A child switches a toy on and off with one finger. The part wanted passes that push through the wall to a switch.

- Datum: inner face of the wall, on the axis of its hole; z outward.
- Wall: 1.6 mm thick, with a round hole of 8.3 mm.
- Switch: a 2 mm plunger with its tip at z = −2.1. It trips at 3.2 N after 0.2 mm.
- A ceiling lies 4.2 mm above the axis. A circuit board lies 1.6 mm below it and begins 2 mm behind the wall.
- It must not fall out through the wall.
- If the toy drops on this side, the wall must take the blow and not the switch.
- 50,000 a year, used indoors.

The fall decides the height. The cap stands only 0.2 mm out of the wall, which is the switch's own travel. A flat blow pushes it flush, and from there the wall carries the load.

The cap is 8 mm across, with 0.15 mm of room all round. Behind the wall is a flange of 8.6 x 8.1 mm, 1 mm thick. Its height fits under the ceiling, and its corners reach 5.6 mm from the axis, well beyond the hole's radius of 4.15 mm, so the button stays in. It has 0.3 mm of free play toward the wall.

The inside is hollow, with a 1.4 mm top, so most of the face does not sink. From its middle a pip of 2.4 mm reaches back to the plunger. The pip is solid and 1.7 times as thick as the top, so a faint sink mark can show over it; it does not affect the button's work.

ABS is enough for 3.2 N. The mould parts behind the flange, and its core forms hollow and pip.

CAD program (build123d, mm):

```python
"""Button. A hollow cap; the corners of its flange keep it in, and its pip bears on the switch.
Here z = 0 is the front of the flange, 0.3 mm behind the wall's inner face."""

from functools import cache
from math import radians, tan
from build123d import *

DRAFT = 0.6
WALL = 1.4
CASE_WALL = 1.6
BUTTON_D = 8
BUTTON_PROUD = 0.2
BUTTON_PLAY = 0.3
BUTTON_FLANGE, BUTTON_PIP = (8.6, 8.1, 1), (2.4, 0.8)


def oblong(w, l, r=0, at=(0, 0)):
    with BuildSketch() as outline:
        with Locations(at):
            RectangleRounded(w, l, r) if r else Rectangle(w, l)
    return outline.sketch


def turned(*profile):
    """A solid of revolution about z, from (radius, z) corners."""
    with BuildPart() as solid:
        with BuildSketch(Plane.XZ):
            with BuildLine():
                Polyline(*profile, close=True)
            make_face()
        revolve(axis=Axis.Z)
    return solid.part


@cache
def rod(d, z0, z1, lean=DRAFT):
    """Diameter d at z0, narrowing toward z1; it widens if lean is negative."""
    return turned((0, z0), (d / 2, z0), (d / 2 - abs(z1 - z0) * tan(radians(lean)), z1), (0, z1))


(w, h, t), (pip, reach), top = BUTTON_FLANGE, BUTTON_PIP, BUTTON_PLAY + CASE_WALL + BUTTON_PROUD
with BuildPart() as part:
    extrude(oblong(w, h, 0.8), -t)
    add(rod(BUTTON_D, 0, top))
    fillet(part.edges().sort_by(Axis.Z)[-1], 0.6)
    add(rod(BUTTON_D - 2.4, -t, top - WALL), mode=Mode.SUBTRACT)
    add(rod(pip, top - WALL, -t - reach))

result = part.part
```
